- Holds one axle bearing and its shaft seal in the side wall of a pipe crawler. All distances run outward along the axle from the crawler's middle.
- Housing: bore 35 mm, opening into a recess of 50.2 mm between 30 and 32.5; four M3 threads on a 42.6 mm circle.
- Ball bearing 15 x 28 x 7 from 17.5 to 24.5, then a 0.2 mm shim.
- Lip seal 20 x 28 x 6 from 26.5 to 32.5. It runs on the 20 mm neck of the wheel's hub, which reaches in to 25.2.
- The rest of the wheel turns from 33.5 outward.
- Inside, a gear comes to 16.9, and its rim runs round the carrier with a 36.6 mm bore.
- Radial load up to about 1.6 kN from wheel, chain and gear together, at up to 20 rpm.
- Dirty water outside, a dry hull inside. 40 a year.

Water reaches the outer face, so the ring is 316. All its seats are round and share one axis, which makes it a turned part with four drilled holes.

The 35 mm body leaves 3.5 mm of wall round the bearing and runs inside the gear's rim. Between bearing and seal stands a lip 1.8 mm thick with a 24 mm bore. The shim rests on one side of it and the seal on the other, so each can be pressed in from its own end.

An O-ring groove round the body, 26.5 mm from the middle, closes the housing's bore. The flange is 50 mm across and 2.5 mm thick, as deep as the recess. With countersunk screws it ends flush, and the wheel passes it with 1 mm to spare.

The part in CadQuery (millimetres):

```python
"""Bearing carrier."""

import cadquery as cq

CLEARANCE = {2: 2.4, 2.5: 2.9, 3: 3.4, 4: 4.5, 5: 5.5}
SUNK_HEAD = {3: (6.72, 2), 4: (8.96, 2.5)}  # ISO 10642: head, key
GROOVE = {1: (1.35, 0.75), 1.5: (2.1, 1.15), 2: (2.6, 1.5)}  # O-ring cord: groove width, depth
LEAD_IN = 0.4
SHIM = 0.2  # as drawn; each is chosen to set its bearings
SNUG = 0.008
WELL_Y = 32.5
AXLE_SHOULDER = 17.5
AXLE_BEARING, AXLE_SEAL = (15, 28, 7), (20, 28, 6)  # the seal runs on the hub's neck
CARRIER_D, CARRIER_FLANGE, CARRIER_Y, CARRIER_PCD, CARRIER_RING = 35, 50, 30, 42.6, 26.5


def groove(r, z, width, depth):
    """Profile points of a groove, toward rising z; a negative depth lies in a bore."""
    return [(r, z - width / 2), (r - depth, z - width / 2), (r - depth, z + width / 2), (r, z + width / 2)]


inner, r = AXLE_SHOULDER + 0.5, CARRIER_D / 2 - 0.015
bearing, seal, step = (AXLE_BEARING[1] - SNUG) / 2, AXLE_SEAL[1] / 2, AXLE_SHOULDER + AXLE_BEARING[2] + SHIM
floor = WELL_Y - AXLE_SEAL[2]

profile = [
    (bearing + LEAD_IN, inner),
    (r - 0.6, inner),
    (r, inner + 1),
    *groove(r, CARRIER_RING, *GROOVE[1.5]),
    (r, CARRIER_Y),
    (CARRIER_FLANGE / 2, CARRIER_Y),
    (CARRIER_FLANGE / 2, WELL_Y),
    (seal + LEAD_IN, WELL_Y),
    (seal, WELL_Y - LEAD_IN),
    (seal, floor),
    (12, floor),
    (12, step),
    (bearing, step),
    (bearing, inner + LEAD_IN),
]

carrier = (
    cq.Workplane("XZ")
    .polyline(profile)
    .close()
    .revolve(360, (0, 0, 0), (0, 1, 0))
    .copyWorkplane(cq.Workplane("XY", origin=(0, 0, WELL_Y)))
    .polarArray(CARRIER_PCD / 2, 45, 360, 4)
    .cskHole(CLEARANCE[3], SUNK_HEAD[3][0], 90)
)

result = carrier
```
